- Fixes a landing leg under a frame corner of a 70 kg spraying drone.
- Datum: where the leg's axis meets the underside of the flat floor plate; u points diagonally outward from the corner, v is 90° anticlockwise from it seen from above.
- M5 threads wait behind the plate's clearance holes at u = ±19, v = ±22.
- The leg is a 25.4 mm tube with a 2 mm wall. For each 100 mm down, it moves 33.1 mm along u and 3.6 mm along v. Its end lies 8 mm below the datum along its own axis.
- Two M5 cross bolts pass the tube 24 and 42 mm from the datum along the leg, square to it and, seen from above, 48° from u, turned toward v.
- Hard landing: 693 N upward at the foot, 92 mm along u and 83 mm along v from the datum.
- Mud, fertiliser and hosing down.
- 2,400 a year.

The leg leaves the plate about 18° off square, so the part is a sleeve along the leg with a flange across it at that angle. I die-cast it in A380 with the die opening along the leg: the bore is then a plain core, and only the flange lies askew.

The landing puts 693 N x 124 mm = 86 N m into the flange. With screws 38 and 44 mm apart that is about 1.5 kN in the worst one, which a 6 mm flange of 52 x 58 mm spreads over the plate.

The sleeve reaches 52 mm down the leg. Its bore is finished to 25.5 mm, so the tube slides in and stops on a shoulder 8 mm below the datum. The wall is 3.7 mm at the mouth and thicker above, from the draft. Above the shoulder a 19 mm core keeps the top from being a solid lump. Flat lands on both flanks give the cross bolts' heads and nuts a seat, and their holes are drilled in a jig.

The part in FreeCAD (millimetres):

```python
"""Leg socket B. The origin is the brief's datum, but z runs up the leg, about 18° off the plate's square."""

import math
import FreeCAD as App
import Part
from FreeCAD import Vector

ARM_HEIGHT = 535
CORNER_X, CORNER_Y = 182, 275
RAIL_H = 63.5
PLATE = 3.04
DECK_Z = RAIL_H / 2 + PLATE
DRAFT = 1
SOCKET_SCREWS = [(u, v) for u in (-27, 11) for v in (-22, 22)]
LEG_D = 25.4
LEG_TOP = -8  # the datum's place along u, from the corner point (CORNER_X, CORNER_Y)
LEG_SOCKET_D, LEG_SOCKET_FLAT, LAND_DRAFT = 33, 17.9, 0.6
LEG_SEAT, LEG_SOCKET_L, LEG_FLANGE, LEG_BOLTS = 8, 52, 6, (24, 42)
TRACK = 600
FOOT_D = 48
SKID_Z = FOOT_D / 2 - ARM_HEIGHT
BRACE_Y = 328
BRACE_Z = -316
UP = Vector(0, 0, 1)
CLEARANCE = {5: 5.5}


def tan(degrees):
    return math.tan(math.radians(degrees))


def oblong(x0, x1, y0, y1, radius=0):
    """A rectangular wire in XY, with rounded corners if a radius is given."""
    if not radius:
        return Part.makePolygon([Vector(x0, y0), Vector(x1, y0), Vector(x1, y1), Vector(x0, y1), Vector(x0, y0)])
    r, k = radius, radius * (1 - math.sqrt(0.5))
    curves = [
        Part.LineSegment(Vector(x0 + r, y0), Vector(x1 - r, y0)),
        Part.Arc(Vector(x1 - r, y0), Vector(x1 - k, y0 + k), Vector(x1, y0 + r)),
        Part.LineSegment(Vector(x1, y0 + r), Vector(x1, y1 - r)),
        Part.Arc(Vector(x1, y1 - r), Vector(x1 - k, y1 - k), Vector(x1 - r, y1)),
        Part.LineSegment(Vector(x1 - r, y1), Vector(x0 + r, y1)),
        Part.Arc(Vector(x0 + r, y1), Vector(x0 + k, y1 - k), Vector(x0, y1 - r)),
        Part.LineSegment(Vector(x0, y1 - r), Vector(x0, y0 + r)),
        Part.Arc(Vector(x0, y0 + r), Vector(x0 + k, y0 + k), Vector(x0 + r, y0)),
    ]
    return Part.Wire([c.toShape() for c in curves])


def boss(d, start, end, draft):
    """A round boss or pocket, d across at start."""
    height = abs(end - start)
    return Part.makeCone(d / 2, d / 2 - height * tan(draft), height, Vector(0, 0, start), Vector(0, 0, end - start))


CORNER = App.Placement(Vector(-CORNER_X, CORNER_Y, 0), App.Rotation(UP, 135))
LEG_HEAD = CORNER.multVec(Vector(LEG_TOP, 0, -DECK_Z))
LEG_LEAN = Vector((-TRACK / 2 - LEG_HEAD.x) / (LEG_HEAD.z - SKID_Z), (BRACE_Y - LEG_HEAD.y) / (LEG_HEAD.z - BRACE_Z), -1)


def leg_plane():
    """z runs up the leg, and x toward the other side of the aircraft."""
    up = (LEG_LEAN * -1).normalize()
    inward = Vector(1, 0, 0)
    return App.Placement(LEG_HEAD, App.Rotation(inward, up.cross(inward), up, "ZXY"))


def leg_flange():
    """The underside of the floor plate as the leg socket sees it, with x along u from a point 8 mm outward of the datum."""
    return leg_plane().inverse() * CORNER * App.Placement(Vector(0, 0, -DECK_Z), App.Rotation())


def leg_socket_casting():
    flange, down = leg_flange(), -LEG_SOCKET_L
    drop = App.Placement(Vector(0, 0, -LEG_FLANGE / flange.Rotation.multVec(UP).z), App.Rotation())
    top = oblong(-34, 18, -29, 29, 7).transformed(flange.toMatrix())
    bottom = oblong(-33.7, 17.7, -28.7, 28.7, 6.7).transformed((drop * flange).toMatrix())
    socket = Part.makeLoft([top, bottom], True, True)
    bosses = [boss(LEG_SOCKET_D + 2, 8, down, DRAFT)]
    for side in (-1, 1):  # lands for the cross bolts
        sections = []
        for z, half in ((4, 6.5), (down + 3, 5.5)):
            x0, x1 = sorted((side * 10, side * (LEG_SOCKET_FLAT + z * tan(LAND_DRAFT))))
            sections.append(oblong(x0, x1, -half, half).translated(Vector(0, 0, z)))
        bosses.append(Part.makeLoft(sections, True, True))
    socket = socket.fuse(bosses)
    above = Part.makeBox(200, 200, 100, Vector(-100, -100, 0)).transformed(flange.toMatrix())
    socket = socket.cut(above).removeSplitter()
    socket = socket.cut(boss(LEG_D - 0.6, down, -LEG_SEAT - 0.4, DRAFT))
    return socket.cut(boss(19, -LEG_SEAT - 1, 8, 2))


def leg_socket_holes():
    flange = leg_flange()
    along = flange.Rotation.multVec(Vector(0, 0, -1))
    holes = [Part.makeCylinder(CLEARANCE[5] / 2, LEG_FLANGE + 0.5, flange.multVec(Vector(u, v, 0)), along) for u, v in SOCKET_SCREWS]
    for z in LEG_BOLTS:
        holes.append(Part.makeCylinder(CLEARANCE[5] / 2, 2 * LEG_SOCKET_FLAT + 1, Vector(LEG_SOCKET_FLAT, 0, -z), Vector(-1, 0, 0)))
    return holes


socket = leg_socket_casting()
r = LEG_D / 2 + 0.05
mouth = Vector(0, 0, -LEG_SOCKET_L)
socket = socket.cut(Part.makeCylinder(r, LEG_SOCKET_L - LEG_SEAT, mouth))
socket = socket.cut(Part.makeCone(r + 0.6, r, 0.6, mouth))
for hole in leg_socket_holes():
    socket = socket.cut(hole)

result = socket.removeSplitter()
Part.show(result)
```
